- Plain bearing for the passive pivots of a small robot: 24 in each, 12,000 a year.
- Zero is the spacer's outer face; the axis points away from the fixed sheet.
- Swinging sheet: 1.0 thick, aluminium, with 0.1 free at either face. Its eye is 4.8 H7 at eight pivots of the two legs and 5.0 at the other sixteen places.
- In the 4.8 eyes play must stay between 0.02 and 0.13, as it tilts the foot.
- Spacer: 9 outside, 4.0 bore, 2.0 long, standing on the fixed sheet at -2.0.
- M2 screw into the fixed sheet, pulling 100 N; head 3.5 across, 0.9 high.
- Bush and spacer must stay in the loose sheet's eye before assembly.
- Loads: 25 N in walking, 100 N for a moment in a fall. Dry, without grease.

Twelve thousand a year pay for a mould, and acetal runs dry on aluminium, so the bush is moulded in acetal.

The journal is 4.73 across, within 0.04, which keeps the play in a 4.8 eye inside its limits. It is 1.2 long: the sheet plus 0.1 at either face. A 7 mm flange keeps the sheet on. The tool can part under that flange, so no seam crosses the journal.

Below the journal, a 4.08 spigot presses into the spacer's 4.0 bore and holds the two together in the eye. It is 2.0 long and reaches the fixed sheet, so the screw clamps bush and spacer and the sheet still swings. A 0.3 lead starts the press fit.

The 2.05 bore centres the bush on the M2 screw, whose head sits in a 0.4 recess.

On 1 mm of sheet, 25 N gives 25 / 4.73 = 5 MPa, and 100 N gives 21 MPa, which acetal bears for a moment.

The part in CadQuery (millimetres):

```python
"""Pivot bush. Its spigot goes through the spacer, down to the tapped sheet."""

import cadquery as cq

T = 1.0
PLAY = 0.1
SPACER_BORE = 4.0
SPACER_H = 2.0
FLANGE_D = 7.0
FLANGE_T = 1.2
BUSH_RECESS = 0.4
REAMED_EYE, EYE_PLAY = 4.8, 0.07
BUSH_D = REAMED_EYE - EYE_PLAY
BUSH_BORE = 2.05                        # centres the bush on its screw
SPIGOT_D = SPACER_BORE + 0.08           # pressed into the spacer, so that both stay in their eye
JOURNAL = T + 2 * PLAY
BUSH_SEAT = JOURNAL + FLANGE_T - BUSH_RECESS
HEAD_D = 3.5


def bush(*tip):
    """Its journal stands on z = 0; the tip runs from the bore to the journal's foot."""
    top = JOURNAL + FLANGE_T
    return (
        cq.Workplane("XZ")
        .polyline([*tip, (BUSH_D / 2 - 0.1, 0), (BUSH_D / 2, 0.1), (BUSH_D / 2, JOURNAL), (FLANGE_D / 2, JOURNAL), (FLANGE_D / 2 - 0.03, top),
                   (HEAD_D / 2 + 0.2, top), (HEAD_D / 2 + 0.15, BUSH_SEAT), (BUSH_BORE / 2, BUSH_SEAT)])
        .close()
        .revolve(360, (0, 0, 0), (0, 1, 0))
        .faces(">Z")
        .edges(cq.selectors.RadiusNthSelector(-1))
        .fillet(0.3)
    )


r, lead = SPIGOT_D / 2, 0.3

result = bush((BUSH_BORE / 2, -SPACER_H), (r - lead, -SPACER_H), (r, lead - SPACER_H), (r, 0))
```
